We need the outer cover for the roof and both sides of a benchtop oven, 600 a year. It slides on from the rear over packed insulation and comes off at service. It carries no structural load. Take x from the middle, y forward from the rear, z up from the base.

- Front frame: 631.6 wide, 518.3 high, front face at y 584. Clips inside the cover's front edge will grip it.
- Base: screws ST4.2 come up from below at x ±305.5, y 36, 180, 390, 540. Its upright rear lip, 595 long, stands in the cover's way as it slides.
- Rear panel: screws ST4.2 at x ±93, ±279.5, z 509.5, and at x ±306.5, z 63.5, 260, 456.5.

Beyond x 202 lies a bay with the wiring and controls, which must be vented through the side. The oven may be at most 700 wide and 620 high.

One sheet folded over the top gives roof and sides without a seam to weld or grind. It is 1.2 mm DC01 steel, turret punched, bent on the brake and powder coated. Punching suits it because one standard tool makes all the vents.

- **Size:** 635 × 520 × 584 mm outside leaves 0.5 mm between the cover and the front frame at the roof and at each side, so it slides on freely.
- **Lips:** 19 mm lips along the bottom and round the rear take the screws. The bottom pair leave 597 mm between them and pass the base's 595 mm lip. The rear ones are mitred where they meet.
- **Pilots:** these screws come out at each service, so every pilot is drawn into a collar. That gives 2.4 mm of thread instead of 1.2.
- **Vents:** 297 level slots of 25.4 × 3 mm open about 297 × 74 mm² = 220 cm². They are only on the bay's side; the other side covers insulation.

The model, in CadQuery:

```python
"""Housing."""

import math

import cadquery as cq

WIDTH, DEPTH, HEIGHT = 635, 584, 520
FOOT_H = 26
RAIL_H = 8
BASE_T = 2
BASE_Z = FOOT_H + RAIL_H
FLOOR_Z = BASE_Z + BASE_T
MID_Z, TOP_Z = FLOOR_Z + HEIGHT / 2, FLOOR_Z + HEIGHT
SKIN_T = 1.2
LIP = 19
MITRE_GAP = 0.3
PILOT = 3.3
COLLAR_H = 1.2  # the housing's pilots are extruded, as their screws come out at each service
REAR_ROW_XS, REAR_SIDE_X, REAR_SIDE_PITCH = (-279.5, -93, 93, 279.5), 306.5, 196.5
REAR_UPPER = [(x, TOP_Z - 10.5) for x in REAR_ROW_XS]
REAR_SIDES = [(s * REAR_SIDE_X, MID_Z + k * REAR_SIDE_PITCH) for s in (-1, 1) for k in (-1, 0, 1)]
SLOT_L, SLOT_W, SLOT_STEP = 25.4, 3, 38.1
SIDE_SLOT_PITCH, SIDE_SLOT_Z = 12.5, MID_Z - 21
SIDE_SLOT_COUNT = (11, 27)
HOUSING_SCREWS = [(s * (WIDTH / 2 - 12), y) for s in (-1, 1) for y in (36, 180, 390, 540)]
X, Y, Z = cq.Vector(1, 0, 0), cq.Vector(0, 1, 0), cq.Vector(0, 0, 1)
SIDES = (-1, 1)


def fold(corner, inward, up, length, leg, t):
    """A square bend with its mitred leg. corner: the middle of the sharp outer edge."""
    outer, half = 2 * t, length / 2
    tip = half - (leg - outer)
    outer_mid = outer - outer * math.sqrt(0.5)
    inner_mid = outer - (outer - t) * math.sqrt(0.5)
    bend = (
        cq.Workplane(cq.Plane(corner, inward, inward.cross(up)))
        .moveTo(0, outer)
        .threePointArc((outer_mid, outer_mid), (outer, 0))
        .lineTo(outer, t)
        .threePointArc((inner_mid, inner_mid), (t, outer))
        .close()
        .extrude(length / 2, both=True)
    )
    flange = (
        cq.Workplane(cq.Plane(corner, up.cross(inward), inward))
        .polyline([(-half, outer), (half, outer), (tip, leg), (-tip, leg)])
        .close()
        .extrude(t)
    )
    return bend.union(flange)


t, bend = SKIN_T, 2 * SKIN_T
length, middle = DEPTH - bend, (DEPTH + bend) / 2

# top, sides and bottom lips: a rounded tube, open between the lips
upright = (True, True, False)
inside = (
    cq.Workplane("XY", origin=(0, middle, t))
    .box(WIDTH - 2 * t, length, HEIGHT - 2 * t, centered=upright)
    .edges("|Y")
    .fillet(bend - t)
)
opening = cq.Workplane("XY", origin=(0, middle, 0)).box(WIDTH - 2 * LIP, length, 2 * t, centered=upright)
housing = (
    cq.Workplane("XY", origin=(0, middle, 0))
    .box(WIDTH, length, HEIGHT, centered=upright)
    .edges("|Y")
    .fillet(bend)
    .cut(inside)
    .cut(opening)
)

# rear lips
housing = housing.union(fold((0, 0, HEIGHT), Y, Z * -1, WIDTH - 2 * (bend + MITRE_GAP), LIP, t))
for s in SIDES:
    housing = housing.union(
        fold((s * WIDTH / 2, 0, HEIGHT / 2), Y, X * -s, HEIGHT - 2 * (bend + MITRE_GAP), LIP, t)
    )

# extruded pilots
rear_screws = [(x, z - FLOOR_Z) for x, z in REAR_UPPER + REAR_SIDES]
for plane, points, depth in (
    ("XZ", rear_screws, -(t + COLLAR_H)),
    ("XY", HOUSING_SCREWS, t + COLLAR_H),
):
    collars = cq.Workplane(plane).pushPoints(points).circle((PILOT + t) / 2).extrude(depth)
    pilots = cq.Workplane(plane).pushPoints(points).circle(PILOT / 2).extrude(depth)
    housing = housing.union(collars).cut(pilots)

# side slots
slots = (
    cq.Workplane("YZ", origin=(WIDTH / 2, DEPTH / 2, SIDE_SLOT_Z - FLOOR_Z))
    .rarray(SLOT_STEP, SIDE_SLOT_PITCH, *SIDE_SLOT_COUNT)
    .slot2D(SLOT_L, SLOT_W)
    .extrude(-t)
)
housing = housing.cut(slots)

result = housing
```
